We need the horizontal member that ties a robot pedestal's leg to its foot. Measure from the leg's outer face and from the floor. It is welded to that face, and rests on a foot plate whose top is 20 mm up and which runs from 335 to 755 mm out, 350 wide. A 45° brace, 100 wide, lands on its top at 140 mm height, between 275 and 445 mm out. A gusset on each side, 425 out, is trimmed to suit. The plate's M24 levelling bolt stands on the centreline at 695 and needs a spanner; anchors stand at 480 and 695, 135 to each side. The foot can push or pull with 14 kN at 545 mm. It stands indoors in wood dust. 12,000 a year.

The heights leave 120 mm between foot plate and brace, so a 120 × 120 square tube fits directly. It gives flat faces for the gussets and for the brace's two cross welds. The welds along the foot plate and the brace's sides lie on its 12 mm corner radii, and must fill the gap there. At this number one saw cut per piece is the least work. S235 welds without preheating.

Ignoring the brace, 14 kN at 545 mm bends the root with 7.6 kNm. A 6 mm wall has a section modulus of about 94,000 mm³, so the stress is 81 N/mm², about a third of yield.

I cut it at 540 mm. That puts 205 mm of it on the foot plate for the fillets, and keeps its end 155 mm short of the levelling bolt's axis, with room for the spanner. The anchors' axes are 75 mm from its sides. Both ends are square and there are no holes.

Left open, the outer end is a hole 108 mm square, 26 mm above the floor. Wood dust gathers in there where nobody can sweep it out, and it can burn. So I close it with a push-in plastic cap for 120 × 120 × 6 tube, fitted after welding and painting; the leg's face closes the other end. The cap's head takes about 5 mm of the 155 mm to the levelling bolt's axis. The fillets to the foot plate run along the tube's sides only, so that the head lies flat on the end.

CAD program (build123d, mm):

```python
"""Outrigger. Z runs outward along the tube's axis, from the leg's outer face at z = 0; y points up, and the axis lies 80 mm above the floor."""

import math
from build123d import *

X = Vector(1, 0, 0)
Y = Vector(0, 1, 0)
Z = Vector(0, 0, 1)


def point(axis, height, u=0, v=0):
    """The point at a height along X, Y or Z; u and v are its other two coordinates, in x, y, z order."""
    return Vector(height, u, v) if axis == X else Vector(u, height, v) if axis == Y else Vector(u, v, height)


def oblong(u0, u1, v0, v1, r):
    return [(u1 - r, v0 + r, r), (u1 - r, v1 - r, r), (u0 + r, v1 - r, r), (u0 + r, v0 + r, r)]


def centred(width, height, r, centre=(0, 0)):
    return oblong(centre[0] - width / 2, centre[0] + width / 2, centre[1] - height / 2, centre[1] + height / 2, r)


BEAM, BEAM_WALL = 120, 6  # wall
OUTRIGGER = 540  # a push-in plastic cap closes the outer end after painting


def outline(circles, axis=Z, height=0):
    """The face inside the circles and their tangents."""
    normals = [math.atan2(b[1] - a[1], b[0] - a[0]) - math.acos((a[2] - b[2]) / math.dist(a[:2], b[:2])) for a, b in zip(circles, circles[1:] + circles[:1])]
    rim = lambda c, angle: point(axis, height, c[0] + c[2] * math.cos(angle), c[1] + c[2] * math.sin(angle))
    edges = []
    for k, circle in enumerate(circles):
        start, end = normals[k - 1], normals[k]
        sweep = (end - start) % math.tau - (math.tau if circle[2] < 0 else 0)
        edges += [Edge.make_three_point_arc(rim(circle, start), rim(circle, start + sweep / 2), rim(circle, end)), Edge.make_line(rim(circle, end), rim(circles[(k + 1) % len(circles)], end))]
    return Face(Wire(edges))


def box_section(width, height, wall):
    return Face(outline(centred(width, height, 2 * wall)).outer_wire(), [outline(centred(width - 2 * wall, height - 2 * wall, wall)).outer_wire()])


length = OUTRIGGER

with BuildPart() as beam:
    extrude(box_section(BEAM, BEAM, BEAM_WALL), length, Z)

result = beam.part
```
